A boom's wrist is tilted by a hydraulic cylinder that lies under the boom's end section. This part anchors the cylinder's rear end to the section's flat underside.

Datum: the point on that underside straight above the cylinder's pivot, x toward the boom's tip, y up. The pivot pin is 50 mm, at y −110. The cylinder's fork has a slot 31 mm wide, whose floor is 66 mm from the pin. The 120 mm barrel starts 80 mm ahead of the pin and swings from 3.4° upward to 4.7° downward.

The cylinder pushes with 165 kN at working pressure, nearly along x, and pulls with less. The same piece must suit booms 180 and 250 mm wide. 24 a year, used in spray and dust.

The force runs along the boom but acts 110 mm below it, so the root must be long. I cut the lug from 30 mm S355 plate, which leaves 0.5 mm on each side in the fork, and weld it along 290 mm of the underside. A single plate in the middle suits both boom widths.

Most of the root, 220 mm, lies ahead of the pin. There the lug is only 38 mm deep and falls to 15 mm, so that the barrel passes beneath it even at its highest swing.

The weakest place is where the eye meets this shallow root, about 120 mm wide and 72 mm from the pin: 165,000 × 72 / (30 × 120² / 6) = 165 MPa, half of what S355 bears.

The eye has a 55 mm radius, inside the slot's 66 mm. Its 50 mm bore is finished after welding, with a 1 mm lead-in for the pin.

The model, in FreeCAD:

```python
"""Pitch lug."""

import math
import FreeCAD as App
import Part
from FreeCAD import Vector

LEAD_IN = 1
FORKS = {30: (25, 15, 28, 35), 50: (30, 24, 45, 55), 60: (30, 30, 55, 70)}  # by pin: the lug's thickness, the fork's cheek and radius, the lug's radius
LUG = 30
PITCH_LUG = 110

r = FORKS[50][3]
d = 50
z = -LUG / 2

# The left side runs from (-70, 0) tangent to the round end
angle = math.atan2(PITCH_LUG, -70) + math.acos(r / math.hypot(70, PITCH_LUG))
tangent = Vector(r * math.cos(angle), -PITCH_LUG + r * math.sin(angle), z)
start = Vector(r, -PITCH_LUG, z)

sides = Part.makePolygon([
    start,
    Vector(r, -38, z),
    Vector(220, -15, z),
    Vector(220, 0, z),
    Vector(-70, 0, z),
    tangent,
])
end = Part.Arc(tangent, Vector(0, -PITCH_LUG - r, z), start).toShape()
rim = Part.Wire(sides.Edges + [end])
lug = Part.Face(rim).extrude(Vector(0, 0, LUG))

# The seat is bored and has a lead-in on top
bore = Part.makeCylinder(d / 2, LUG + 2, Vector(0, -PITCH_LUG, z - 1))
lead_in = Part.makeCone(d / 2, d / 2 + LEAD_IN, LEAD_IN, Vector(0, -PITCH_LUG, LUG / 2 - LEAD_IN))

result = lug.cut(bore).cut(lead_in)
Part.show(result)
```
